This centre section of a micro aircraft servo carries motor, position sensor and the gear axes' lower ends. Datum: output axis x = 0, base z = 0; mm.

- Covers: outline 23.6 x 11.7, x -5.9 to 17.7; walls 0.75, posts of radius 1.25 about the screws; seams z 3.4 and 14.4.
- Axes, within 0.04: turning 1.68 shaft, x 0; fixed 1.2 pin, x 6.15, from z 13.3; motor nose 4.0 x 0.7, x 11.85. Side load 65 N.
- Motor: 10 across, 8 over flats facing x, z 2.8 to 14.4.
- Sensor: 8 across, z 10.8 to 14.0; lug 1.6 wide, to x 4.6.
- Gears: 9.9 wheel on the pin, z 15.5 to 16.1, its collar at 15.4; gear at x 0, underside 16.5, recess 3.3 x 0.2.
- Board top: z 2.8.
- Lead to grip: three 1.2 wires on z 0.8, in a 3.9 notch at x -5.9.
- Four 1.2 screws, 1.35 from the sides.

Dry. 100,000 yearly.

Three axes within 0.04 mm decide this part. It is injection moulded in PA6-GF30, and journal, pin seat and motor pilot are then reamed in one holding: 1.70, 1.19 and 4.02 mm.

All three sit in one deck, whose top is at z 15.2. Its edge also locates the top cover, with 0.05 mm of play a side. A boss carries the journal up to z 16.63, into the gear's recess. It is cut away to clear the 9.9 mm wheel by 0.15 mm. That alone would leave a skin of 0.2 mm beside the bore, so a 1.2 mm slot opens the bore there. At 65 N the journal sees about 15 MPa.

Motor and sensor have keyed pockets with 0.12 mm for glue. The motor leaves side walls of only 0.7 mm.

Lips locate the bottom cover. A tongue reaches down to z 1.75 and squeezes the 1.2 mm wires by 0.25 mm. The long screw holes are cored from both ends, which halves each core pin.

CAD program (build123d, mm):

```python
"""Middle case."""

from math import radians, tan
from build123d import *

LENGTH = 23.6
WIDTH = 11.7
AXIS_FROM_END = 5.9
MID_X = LENGTH / 2 - AXIS_FROM_END
LOWER_SEAM = 3.4
UPPER_SEAM = 14.4
CORNER_R, EDGE_R, SMALL_R = 0.5, 0.35, 0.2
DRAFT, STEP_DRAFT = 0.5, 3
LEAD_IN = 0.15
COVER_WALL, CASE_WALL, FLOOR = 0.75, 1.25, 0.8
STEP_PLAY = 0.05  # a side, between the steps that locate the three case parts
GLUE_PLAY = 0.12  # across a glued seat; the motor is centred by its nose, the potentiometer by the sensor shaft
SCREW_INSET = 1.35
POST_R = 1.25
LONG_HOLE_D = 1.45
SCREWS = [(MID_X + i * (LENGTH / 2 - SCREW_INSET), j * (WIDTH / 2 - SCREW_INSET)) for i in (-1, 1) for j in (-1, 1)]
CORNERS = [(MID_X + i * LENGTH / 2, j * WIDTH / 2) for i in (-1, 1) for j in (-1, 1)]
SHELF_Z, DECK_UNDER, DECK_TOP = 11.8, 14.0, 15.2
ROOM_END = 10.0
CORING_W, CORING_X, CORING_Y = 2.2, 5.8, 3.0
GLUE_PORT_L, GLUE_PORT_X, GLUE_PORT_Y = 7.0, 12.3, 4.2
JOURNAL_FOOT_D, JOURNAL_FOOT_TOP, JOURNAL_BOSS_D, JOURNAL_GAP_W, DECK_BOSS_D = 5.0, 16.1, 3.1, 1.2, 3.0
LIP_T, SIDE_LIP_L, SIDE_LIP_X, END_LIP_W = 0.45, 11.6, 2.9, 5.6
BOARD_PLAY = 0.15
FINE = 0.15
COARSE = 0.3
MOTOR_TEETH = 11
FINE_WHEEL_TEETH = 65
PINION_TEETH = 9
WHEEL_TEETH = 32
WHEEL_D = 9.9
RIM_ROOM = 0.15
PIN_X = COARSE * (PINION_TEETH + WHEEL_TEETH) / 2
MOTOR_X = PIN_X + FINE * (MOTOR_TEETH + FINE_WHEEL_TEETH) / 2
FINE_W = 0.6
FIRST_Z = 15.5
WHEEL_GAP = 0.4
SECOND_Z = FIRST_Z + FINE_W + WHEEL_GAP  # the wheels' undersides
END_PLAY = 0.07  # at each thrust face
RUNNING = 0.02
LIGHT_PRESS = 0.01
THRUST_H = 0.1
SPIGOT_DEPTH = 0.2
JOURNAL_BOSS_TOP, DECK_BOSS_TOP = SECOND_Z + SPIGOT_DEPTH - END_PLAY, FIRST_Z - THRUST_H - END_PLAY
EDGE_BREAK = 0.1
PIN_D = 1.2
PIN_Z = 13.3
PIN_SEAT_D = PIN_D - LIGHT_PRESS
SENSOR_BORE = 1.7
MOTOR_D = 10
MOTOR_AF = 8
MOTOR_NOSE_D = 4.0
POT_D = 8.0
POT_LUG_W = 1.6
POT_LUG_REACH = 4.6
BOARD_T = 0.8
BOARD_Z = 2.0
BOARD_TOP = BOARD_Z + BOARD_T
WIRE_D = 1.2
NOTCH_W = 3.9
WIRE_SQUEEZE = 0.25


def level(z):
    return Plane.XY.offset(z)


def lean(height):
    """How far a drafted wall moves in over that height."""
    return height * tan(radians(DRAFT))


def drafted(sketch, z0, z1, angle=DRAFT, end_r=0.0):
    """The sketch at height z0, drawn out to z1 with its walls leaning in, and the edges at that end rounded."""
    way, prisms = Vector(0, 0, z1 - z0).normalized(), []
    for face in sketch.faces():
        with BuildPart() as prism:
            extrude(level(z0) * face, amount=abs(z1 - z0), dir=way)
            draft(prism.faces().filter_by(lambda wall: abs(wall.normal_at().Z) < 0.5), Plane((0, 0, z0), z_dir=way), angle)
            if end_r:
                fillet(prism.faces().sort_by(Axis((0, 0, 0), way))[-1].edges(), end_r)
        prisms.append(prism.part)
    return prisms


def bore(d, x, y, mouth, end, lead_in=LEAD_IN):
    """A round hole along Z with a lead-in at its mouth."""
    with BuildPart() as hole:
        with BuildSketch(Plane.XZ):
            Polygon((0, 0), (d / 2 + lead_in, 0), (d / 2, 2 * lead_in), (d / 2, abs(end - mouth)), (0, abs(end - mouth)), align=None)
        revolve(axis=Axis.Z)
    return Plane((x, y, mouth), z_dir=(0, 0, end - mouth)) * hole.part


def case_outline():
    with BuildSketch() as sketch:
        with Locations((MID_X, 0)):
            RectangleRounded(LENGTH, WIDTH, CORNER_R)
    return sketch.sketch


def corner_squares(r):
    """The four corners of the case, each rounded with r about its screw."""
    with BuildSketch() as sketch:
        with Locations(CORNERS):
            RectangleRounded(2 * (SCREW_INSET + r), 2 * (SCREW_INSET + r), r)
    return sketch.sketch


def screw_holes(d):
    with BuildSketch() as sketch:
        with Locations(SCREWS):
            Circle(d / 2)
    return sketch.sketch


def room(wall, post_r):
    """The inside of a case part, round its four screw posts."""
    with BuildSketch() as sketch:
        with Locations((MID_X, 0)):
            Rectangle(LENGTH - 2 * wall, WIDTH - 2 * wall)
        add(corner_squares(post_r), mode=Mode.SUBTRACT)
    return sketch.sketch


def rounded(outline, r):
    """The outline with its outward corners rounded."""
    with BuildSketch() as sketch:
        add(outline)
        offset(amount=-r)
        offset(amount=r)
    return sketch.sketch


def motor_outline(play=0.0):
    with BuildSketch() as sketch:
        Circle((MOTOR_D + play) / 2)
        Rectangle(MOTOR_AF + play, 2 * MOTOR_D, mode=Mode.INTERSECT)
    return sketch.sketch


def drum(d, z0, z1, edge_r, x=0.0, root_r=0.0):
    """Half section of a drafted round boss with a rounded top edge, and a blend at its root."""
    with BuildSketch(Plane.XZ) as sketch:
        Polygon((x, z0), (x + d / 2, z0), (x + d / 2 - lean(z1 - z0), z1), (x, z1), align=None)
        fillet(sketch.vertices().group_by(Axis.Y)[-1].sort_by(Axis.X)[-1], edge_r)
        if root_r:
            with Locations((x, z0)):
                Rectangle(d / 2 + root_r + EDGE_BREAK, EDGE_BREAK, align=(Align.MIN, Align.MAX))
            fillet(sketch.vertices().sort_by_distance((x + d / 2, z0))[0], root_r)
    return sketch.sketch


def first_wheel_room():
    """What the journal's boss leaves free for the first wheel; the bore is open on that side, which the gears push the shaft away from."""
    with BuildSketch() as sketch:
        Rectangle(PIN_X, JOURNAL_GAP_W, align=(Align.MIN, Align.CENTER))
        with Locations((PIN_X, 0)):
            Circle(WHEEL_D / 2 + RIM_ROOM)
    return sketch.sketch


with BuildPart() as case:
    add(drafted(case_outline(), LOWER_SEAM, UPPER_SEAM))
    # Gear deck, whose edge locates the top cover; it is cut back to two glue ports over the motor
    with BuildSketch(level(UPPER_SEAM)):
        add(room(COVER_WALL + STEP_PLAY, POST_R + STEP_PLAY))
        with Locations([(GLUE_PORT_X, side * WIDTH / 2) for side in (1, -1)]):
            Rectangle(GLUE_PORT_L, WIDTH - 2 * GLUE_PORT_Y, mode=Mode.SUBTRACT)
    extrude(amount=DECK_TOP - UPPER_SEAM)
    chamfer(case.edges().group_by(Axis.Z)[-1], LEAD_IN)
    # Bosses under the gears; the journal's rises past the first wheel, into the recess of the second gear
    revolve(drum(JOURNAL_FOOT_D, DECK_TOP, JOURNAL_FOOT_TOP, SMALL_R), Axis.Z)
    revolve(drum(JOURNAL_BOSS_D, JOURNAL_FOOT_TOP, JOURNAL_BOSS_TOP, EDGE_BREAK / 2), Axis.Z)
    extrude(level(DECK_TOP) * first_wheel_room(), amount=JOURNAL_BOSS_TOP - DECK_TOP, mode=Mode.SUBTRACT)
    revolve(drum(DECK_BOSS_D, DECK_TOP, DECK_BOSS_TOP, EDGE_BREAK, PIN_X), Axis((PIN_X, 0, 0), (0, 0, 1)))
    # Lips that locate the bottom cover
    lip_inset = COVER_WALL + STEP_PLAY + LIP_T / 2
    with BuildSketch(mode=Mode.PRIVATE) as lips:
        with Locations([(SIDE_LIP_X, side * (WIDTH / 2 - lip_inset)) for side in (1, -1)]):
            Rectangle(SIDE_LIP_L, LIP_T)
        with Locations([(MID_X + side * (LENGTH / 2 - lip_inset), 0) for side in (1, -1)]):
            Rectangle(LIP_T, END_LIP_W)
    add(drafted(lips.sketch, LOWER_SEAM, BOARD_TOP + BOARD_PLAY, STEP_DRAFT))
    # Tongue that closes the notch and grips the lead
    with BuildSketch(mode=Mode.PRIVATE) as tongue:
        with Locations((-AXIS_FROM_END, 0)):
            Rectangle(CASE_WALL, NOTCH_W - 2 * STEP_PLAY, align=(Align.MIN, Align.CENTER))
    add(drafted(tongue.sketch, LOWER_SEAM, FLOOR + WIRE_D - WIRE_SQUEEZE))
    # Room for the board's parts, and the motor's pocket
    with BuildSketch(mode=Mode.PRIVATE) as inside:
        add(room(CASE_WALL, POST_R))
        with Locations((ROOM_END, 0)):
            Rectangle(LENGTH, WIDTH, align=(Align.MIN, Align.CENTER), mode=Mode.SUBTRACT)
    add(drafted(rounded(inside.sketch, CORNER_R), LOWER_SEAM, SHELF_Z, end_r=EDGE_R), mode=Mode.SUBTRACT)
    loft([Pos(MOTOR_X, 0, z) * motor_outline(GLUE_PLAY + 2 * lean(UPPER_SEAM - z)) for z in (LOWER_SEAM, UPPER_SEAM)], ruled=True, mode=Mode.SUBTRACT)
    # Keyed seat of the potentiometer, and coring beside the gear pin
    add(bore(POT_D + GLUE_PLAY, 0, 0, SHELF_Z, DECK_UNDER, EDGE_BREAK), mode=Mode.SUBTRACT)
    with BuildSketch(level(SHELF_Z)):
        Rectangle(POT_LUG_REACH + GLUE_PLAY, POT_LUG_W + GLUE_PLAY, align=(Align.MIN, Align.CENTER))
    extrude(amount=DECK_UNDER - SHELF_Z, mode=Mode.SUBTRACT)
    with BuildSketch(mode=Mode.PRIVATE) as coring:
        with Locations([(CORING_X, side * CORING_Y) for side in (1, -1)]):
            RectangleRounded(CORING_W, CORING_W, CORNER_R)
    add(drafted(coring.sketch, SHELF_Z, DECK_UNDER, end_r=EDGE_R), mode=Mode.SUBTRACT)
    # The three axes: journal, gear pin, pilot of the motor's nose, all reamed in one holding
    add(bore(SENSOR_BORE, 0, 0, JOURNAL_BOSS_TOP, DECK_UNDER, EDGE_BREAK), mode=Mode.SUBTRACT)
    add(bore(PIN_SEAT_D, PIN_X, 0, DECK_BOSS_TOP, PIN_Z), mode=Mode.SUBTRACT)
    add(bore(MOTOR_NOSE_D + RUNNING, MOTOR_X, 0, UPPER_SEAM, DECK_TOP, EDGE_BREAK), mode=Mode.SUBTRACT)
    # Screw holes, cored from both ends
    for seam in (LOWER_SEAM, UPPER_SEAM):
        add(drafted(screw_holes(LONG_HOLE_D), seam, (LOWER_SEAM + UPPER_SEAM) / 2), mode=Mode.SUBTRACT)

result = case.part
```
